Each front wheel of a 900 kg electric chassis steers about an upright pin, up to 34° each way. Measured down from the top face of the axle's yoke, the pin passes an upper cheek at 0 to 12 mm, a thrust bearing at 12 to 22 mm, bronze bushes at 22 to 42 and 75.4 to 95.4 mm, and a lower cheek at 96 to 108 mm. The cheeks and bushes have 20 mm bores. An M5 set screw in each cheek, at 6 and 102 mm, bears on the pin and keeps it from turning there. The wheel stands 110 mm outboard and carries 1.8 kN, which a bump may double. Hard braking adds 1.5 kN rearward at the ground, 263 mm below the yoke's middle. The pin must go in from above and come out for service. The bushes need fresh grease from outside, since the joint runs in water and grit. 400 are needed a year.

A bump puts 3.6 kN × 110 mm = 396 N·m on the pin. The cheeks' middles are 96 mm apart, so each takes 4.1 kN. The pin bends most at the upper bush, 26 mm from the cheek's middle: 107 N·m over about 780 mm³, or 137 MPa. Braking at the same time adds 87 N·m at right angles, which makes about 177 MPa.

That is modest, so wear decides the material. I turn the pin from 16MnCr5, case harden it and grind it to 19.96 mm, which leaves 0.04 mm in the bushes.

A 28 mm head, 5 mm thick, stops it on the upper cheek. A circlip groove just below the lower cheek holds it from underneath, so it comes out upward once the circlip is off and both set screws are slack.

A nipple screws into the head's M6 thread. Grease runs down a 5 mm bore and leaves by a 3 mm cross hole at 58.7 mm, midway between the bushes, so it reaches both.

The model, in CadQuery:

```python
"""Kingpin. z = 0 is the yoke's top face, under the pin's head; z runs down the pin, so the head is drawn at the bottom."""

import math
import cadquery as cq

KINGPIN_D = 20
YOKE_T = 12
YOKE_GAP = 84
YOKE_Z = 263
THRUST_H = 10
BLOCK_PLAY = 0.6
BLOCK_Z, BLOCK_H = YOKE_Z - YOKE_GAP / 2 + BLOCK_PLAY, YOKE_GAP - THRUST_H - BLOCK_PLAY
NIPPLE_THREAD = 6
GREASE_HOLE = 3
GREASE_Z = YOKE_GAP / 2 + YOKE_T + YOKE_Z - BLOCK_Z - BLOCK_H / 2  # from the kingpin's head to the room between its bushes
PITCH = {3: 0.5, 4: 0.7, 5: 0.8, 6: 1, 8: 1.25, 10: 1.5, 12: 1.75, 16: 2}


def tan(degrees):
    return math.tan(math.radians(degrees))


def drilled(d, depth, thread):
    """A blind hole up from z = 0 with the drill's point; thread is the depth that is tapped."""
    core = d - PITCH[d]
    return (
        cq.Workplane("XZ")
        .polyline([
            (0, 0), (d / 2, 0), (d / 2, thread), (core / 2, thread),
            (core / 2, depth), (0, depth + core / 2 / tan(59)),
        ])
        .close()
        .revolve(360, (0, 0, 0), (0, 1, 0))
    )


KINGPIN_GRIP = YOKE_GAP + 2 * YOKE_T
KINGPIN_HEAD = 5

d, groove = KINGPIN_D - 0.04, KINGPIN_GRIP + 0.5
head = cq.Workplane("XY").circle(28 / 2).extrude(-KINGPIN_HEAD).edges("%CIRCLE").chamfer(0.5)
shaft = cq.Workplane("XY").circle(d / 2).extrude(groove + 5).faces(">Z").edges().chamfer(0.5)
ring = cq.Workplane("XY", origin=(0, 0, groove)).circle(KINGPIN_D).circle(19 / 2).extrude(1.3)
nipple_hole = drilled(NIPPLE_THREAD, KINGPIN_HEAD + GREASE_Z + 2, thread=9).translate((0, 0, -KINGPIN_HEAD))
cross_hole = (
    cq.Workplane("XZ", origin=(0, 0, GREASE_Z))
    .circle(GREASE_HOLE / 2)
    .extrude(KINGPIN_D / 2, both=True)
)

result = head.union(shaft).cut(ring).cut(nipple_hole).cut(cross_hole)
```
